At the bottom of each gripper finger, something must carry a rubber pad against a plastic flower bucket.

- At the gripping height the bucket's wall is at a radius of 113.7 mm from its axis.
- The pad is bought rubber edge channel for 3 mm sheet, cut to length. It covers 6 mm of the sheet, adds 5 mm in front of its edge, and should be squeezed by 0.6 mm.
- The finger ends in a level cut. It is a small channel: the web's outer face is at radius 134 mm, and its flanges reach in to 126.7 mm.
- The pad presses with 35 N and carries a quarter of a 4 kg bucket.
- Fingers slide down past flowers and card.
- 160 a year, in the wet.

The pad fixes the sheet at 3 mm, and the wall fixes its edge: 113.7 + 5 - 0.6 = 118.1 mm from the axis. From there a flat plate runs out under the finger to 138 mm, which leaves a 4 mm ledge outside the web for the weld. The pad's legs end at 124 mm, so they stay about 2.5 mm clear of the finger's flanges.

I make it 32 mm wide, more than twice the finger's 13 mm web. The rubber then spreads its 35 N over more of a thin plastic wall, and the finger is steadier against twisting.

Strength isn't the issue: 10 N of bucket weight on a lever of some 20 mm, from the bucket's wall out to the weld, is next to nothing for 3 mm steel: about 10 MPa over the web's 13 mm. The outer corners have an 8 mm radius, so they slide past card and stems. The inner ones have 3 mm. It is laser-cut 304, like any weldable stainless part for wet use.

CAD program (build123d, mm):

```python
"""Finger claw."""

from build123d import *

def outline(points, plane=Plane.XY):
    """A sketch through corners (x, y) or (x, y, radius)."""
    with BuildSketch() as sketch:
        with BuildLine():
            Polyline(*[p[:2] for p in points], close=True)
        make_face()
        for x, y, r in (p for p in points if len(p) > 2 and p[2]):
            fillet(sketch.vertices().sort_by_distance((x, y, 0))[0], r)
    return plane * sketch.sketch


def plate(points, thickness, plane=Plane.XY, mode=Mode.ADD):
    extrude(outline(points, plane), amount=thickness, dir=plane.z_dir, mode=mode)


FINGER_R = 134
FINGER_TIP = -481
CLAW_T = 3
PAD_NOSE = 5
PAD_PRESS = 0.6
CLAW_W = 32
BUCKET_H = 248
BUCKET_BOTTOM = 91
BUCKET_TOP = 118
BUCKET_DROP = 690
CLAW_R = BUCKET_BOTTOM + (BUCKET_TOP - BUCKET_BOTTOM) * (FINGER_TIP + BUCKET_DROP) / BUCKET_H + PAD_NOSE - PAD_PRESS

y = CLAW_W / 2
with BuildPart() as claw:
    plate([(CLAW_R, -y, 3), (FINGER_R + 4, -y, 8), (FINGER_R + 4, y, 8), (CLAW_R, y, 3)], CLAW_T)

result = claw.part
```
